Inside a parts washer's tub, a submerged pump needs an enclosure that hangs on the end wall and lets fluid in only through a filter cover at its front.

Datum: a point on the wall's inner face; x to the washer's front, y up, z into the tub.

- Fluid level is y = -14, tub floor -132, tub rim +131. The wall is flat above y = 22 and between x = -86 and 286.
- Two M4 fixings pass through the wall at x = ±36, y = 69. The pump's mains lead passes at (-14, 61) through an M12 gland, whose lock nut sits in a 24 mm hole of the wall. Fluid must not reach these holes.
- The pump, 100 mm tall, stands on the enclosure's floor, with M4 screws from above at (x, z) = (-29, 58) and (9, 20). Its 17 mm hose ends at the front-facing side, at y = -86, z = 39; a 12 mm spigot passes through there.
- A pipe support, 56 mm wide, is welded to that side between y = -58 and 22.
- Keep z under 95.

It carries about 1.5 kg. 20,000 a year.

Any open seam would let dirty fluid past the filter, so I draw the enclosure in one piece: a pan of 1 mm DC04, the deep-drawing sister of DC01, powder coated. It is 140 mm wide and 84 mm deep. The height of 232 mm reaches from the pump, near the tub's floor, to the cable hole above the fluid. The 20 mm corners keep the depth to 4.2 corner radii.

The back lies on the wall. A groove 2.5 mm deep, with an 8 mm wide floor, is drawn into it round the two fixings and the cable hole. It takes a foam gasket 4 mm thick and sets its squeeze, however hard the nuts are tightened. The island inside the groove bears on the wall and carries the studs, which are welded on so that they need no holes.

Holes are pierced after drawing: 5.4 mm for clinch nuts under the pump and at both sides for the cover, 12.3 mm for the gland, and 14 mm for the outlet. The 17 mm hose butts against that last hole and shuts it.

CAD program (OpenSCAD, mm):

```openscad
// Pump housing.

$fn = 96;
eps = 0.01;

TUB_L = 718;
TUB_T = 1;
UNIT_Y = 100;
HOUSING_Z = 708;
BOX_Z = 777;
HOUSING_W = 140;
HOUSING_H = 232;
HOUSING_D = 84;
HOUSING_R = 20;
HOUSING_T = 1;
HOUSING_BEND = 5;  // inside radius between back and wall
GASKET_L = 112;
GASKET_W = 70;
GASKET_R = 16;
GASKET_BAND = 8;
RECESS = 2.5;
COVER_SCREW = HOUSING_D - 8;
LEAD_GLAND = [-14, -8];
CLINCH_HOLE = 5.4;
GLAND_HOLE = 12.3;
OUTLET_HOLE = 14;
HOLE_DEPTH = 4;
PUMP = [319, 110, HOUSING_Z - HOUSING_H / 2 + HOUSING_T];
POSTS = [[-19, 19], [19, -19]];
OUTLET_Z = 29;

PUMP_OUT = TUB_L / 2 - TUB_T - PUMP[0];
PUMP_UP = PUMP[2] - HOUSING_Z;

// Places its children at the corner centres of a rounded rectangle.
module corners(length, width, radius) {
    for (x = [-1, 1], y = [-1, 1])
        translate([x * (length / 2 - radius), y * (width / 2 - radius), 0])
            children();
}

// A block with rounded corners and a rounded bottom edge.
module rounded_block(length, width, radius, edge, height) {
    hull()
        corners(length, width, radius)
            rotate_extrude()
                hull() {
                    square([radius - edge, height]);
                    translate([0, edge]) square([radius, height - edge]);
                    translate([radius - edge, edge]) circle(edge);
                }
}

// A drawn pan, by its outside sizes and the inside radius of its bend.
module drawn(length, width, radius, bend, height, t) {
    difference() {
        rounded_block(length, width, radius, bend + t, height);
        translate([0, 0, t])
            rounded_block(length - 2 * t, width - 2 * t, radius - t, bend, height);
    }
}

// A raised form with 45 degree walls, by the sizes of its top.
module emboss(length, width, radius, height) {
    hull()
        corners(length, width, radius)
            cylinder(h = height, r1 = radius + height, r2 = radius);
}

// The ring of the gasket groove, from its top at z = 0 down to the given depth.
module groove(depth) {
    land = GASKET_BAND + depth + eps;
    difference() {
        translate([0, 0, -depth])
            emboss(GASKET_L, GASKET_W, GASKET_R, depth);
        translate([0, 0, eps])
            rotate([180, 0, 0])
                emboss(GASKET_L - 2 * land, GASKET_W - 2 * land, GASKET_R - land, depth + 2 * eps);
    }
}

// Its back lies on the tub's wall; a groove round the studs and the gland sets the squeeze of the foam gasket.
module housing_shell() {
    difference() {
        union() {
            drawn(HOUSING_W, HOUSING_H, HOUSING_R, HOUSING_BEND, HOUSING_D, HOUSING_T);
            translate([0, BOX_Z - HOUSING_Z, HOUSING_T + RECESS]) groove(RECESS + eps);
        }
        translate([0, BOX_Z - HOUSING_Z, RECESS]) groove(RECESS + eps);
    }
}

// A hole that goes down from z = 0.
module hole(d) {
    translate([0, 0, -HOLE_DEPTH]) cylinder(h = HOLE_DEPTH + eps, d = d);
}

module housing_holes() {
    // cover nuts
    for (side = [1, -1])
        translate([side * HOUSING_W / 2, 0, COVER_SCREW])
            rotate([0, side * 90, 0]) hole(CLINCH_HOLE);
    // pump posts
    for (p = POSTS)
        translate([UNIT_Y - PUMP[1] - p[1], -HOUSING_H / 2, PUMP_OUT - p[0]])
            rotate([90, 0, 0]) hole(CLINCH_HOLE);
    // lead gland
    translate([LEAD_GLAND[0], LEAD_GLAND[1] + BOX_Z - HOUSING_Z, 0])
        rotate([180, 0, 0]) hole(GLAND_HOLE);
    // outlet
    translate([HOUSING_W / 2, PUMP_UP + OUTLET_Z, PUMP_OUT])
        rotate([0, 90, 0]) hole(OUTLET_HOLE);
}

difference() {
    housing_shell();
    housing_holes();
}
```
